Two bare metal electrodes on top of a robotic mower tell it that it is raining: a drop that bridges them closes a circuit at a few volts. I need that electrode.

Each goes into a 3.1 mm hole from above. The plastic is 7 mm thick there, counting the boss underneath. The two holes are 9 mm apart. Below the plastic a push-on socket for a 3 mm pin connects the lead, and it needs about 4 mm of length. The pin is glued in and must seal its hole. It stands in rain, sun and fertiliser dust, and gets wiped with a cloth. Two go into each mower, so 80,000 a year.

It must conduct after years in the wet, so the bare surface can't rust or rely on plating. Stainless 304 does that, and a small headed pin at this volume is cold headed from wire in one blow.

The shank is 3 mm across, which leaves 0.05 mm all round in the hole for glue. It is 11 mm long: 7 through the plastic and 4 for the socket. The tip tapers to 2.2 mm to find the socket.

The head is 5.2 mm across, so it covers the hole by about 1 mm all round and gives the glue a flat to seal on. Two heads on 9 mm centres leave a gap of 3.8 mm for a drop to bridge. The head stands 1.3 mm high with a sloped edge, so a cloth slides over it.

The part in build123d (millimetres):

```python
"""Rain pin."""

import math
from build123d import *

def outline(corners, z=0.0, inset=0.0, least=0.3):
    """A wire at height z through corners (x, y, radius), set in by inset; no radius falls under least."""
    spots = [Vector(c[0], c[1], z) for c in corners]
    hand = math.copysign(1, sum(a.cross(b).Z for a, b in zip(spots, spots[1:] + spots[:1])))
    arcs = []
    for k, corner in enumerate(corners):
        come, go = (spots[k] - spots[k - 1]).normalized(), (spots[(k + 1) % len(spots)] - spots[k]).normalized()
        turn = math.atan2(come.cross(go).Z, come.dot(go))
        inward = Vector(-come.Y - go.Y, come.X + go.X) * (hand / (1 + come.dot(go)))
        tip = spots[k] + inward * inset
        reach = max(corner[2] - inset * hand * math.copysign(1, turn), least) * abs(math.tan(turn / 2))
        arcs.append((tip - come * reach, come, tip + go * reach) if corner[2] else (tip, None, tip))
    edges = []
    for (start, way, end), following in zip(arcs, arcs[1:] + arcs[:1]):
        edges += [Edge.make_tangent_arc(start, way, end)] if way else []
        edges.append(Edge.make_line(end, following[0]))
    return Wire(edges)


def turned(profile):
    """A profile (radius, z) or (radius, z, corner radius) revolved about z."""
    return Solid.revolve(Plane.XZ * Face(outline([(*p, 0)[:3] for p in profile])), 360, Axis.Z)


RAIN_PROFILE = [(0, -11), (1.1, -11), (1.5, -10.4), (1.5, 0), (2.6, 0), (2.6, 0.8), (2.1, 1.3), (0, 1.3)]

with BuildPart() as pin:
    add(turned(RAIN_PROFILE))

result = pin.part
```
